- Closes the cable entry of a round electronics cover on a drone's camera mount, against rain and water jets.
- Entry: a notch 10 mm wide and 10 mm deep in the cover's rim. The flat metal post that the cover is screwed to closes its open side.
- Two leads of 2.6 mm pass through, 2 mm either side of the notch's middle and 6.5 mm from the post. Their plugs are already fitted and are wider than the leads.
- The cover comes off for service, and the seal should stay with it.
- 100 a year.

The plugs are fitted before the leads go in, so a closed grommet cannot be threaded on. I use a small block of EPDM, which stands weather and ozone, laser-cut from 2 mm sheet.

It is 10.5 mm wide and 10.3 mm high, a little larger than the notch, so fitting it squeezes the rubber against the notch's sides and the post. The two holes are 2.34 mm, a tenth under the leads, and grip them.

From each hole a 0.2 mm slit runs to the edge at the post, 6.5 mm from the hole's centre, and the notch's sides press the slits shut. Glue holds the block in the cover.

Slits to the opposite edge would be shorter, at 3.8 mm, but that edge lies against the notch's closed end. Once the block is glued in, the leads could go neither in nor out, and the cover could not be freed from them for service. With the slits open toward the post and the cover off, the tongue of rubber between them folds aside and the leads are pushed in sideways from the notch's open side. The post covers the slits when the cover goes back on.

The model, in FreeCAD:

```python
"""Cover seal. Fills the cover's cable entry round the two leads, and is slit for them; x across, y away from the post"""

import math
import FreeCAD as App
import Part
from FreeCAD import Vector

ARM_SEAL_T = 2
COVER_ENTRY, COVER_LEADS = (10, 10), (2, 6.5)  # width and depth of the cable entry; places of the two leads in it
GIMBAL_LEAD = 2.6

width, height = COVER_ENTRY
half_width = (width + 0.5) / 2
depth = height + 0.3
radius = 0.45 * GIMBAL_LEAD
half_slit = 0.2 / 2
slit_end = COVER_LEADS[1] - math.sqrt(radius**2 - half_slit**2)  # where the slit meets the lead's hole

edges = []
start = Vector(-half_width, 0, 0)
for s in (-1, 1):
    x = s * COVER_LEADS[0]
    # slit, open toward the post
    left, right = Vector(x - half_slit, 0, 0), Vector(x + half_slit, 0, 0)
    left_end, right_end = Vector(left.x, slit_end, 0), Vector(right.x, slit_end, 0)
    edges += [
        Part.LineSegment(start, left).toShape(),
        Part.LineSegment(left, left_end).toShape(),
        Part.Arc(left_end, Vector(x, COVER_LEADS[1] + radius, 0), right_end).toShape(),
        Part.LineSegment(right_end, right).toShape(),
    ]
    start = right
edges += Part.makePolygon([
    start,
    Vector(half_width, 0, 0),
    Vector(half_width, depth, 0),
    Vector(-half_width, depth, 0),
    Vector(-half_width, 0, 0),
]).Edges

seal = Part.Face(Part.Wire(edges)).extrude(Vector(0, 0, ARM_SEAL_T))

result = seal
Part.show(result)
```
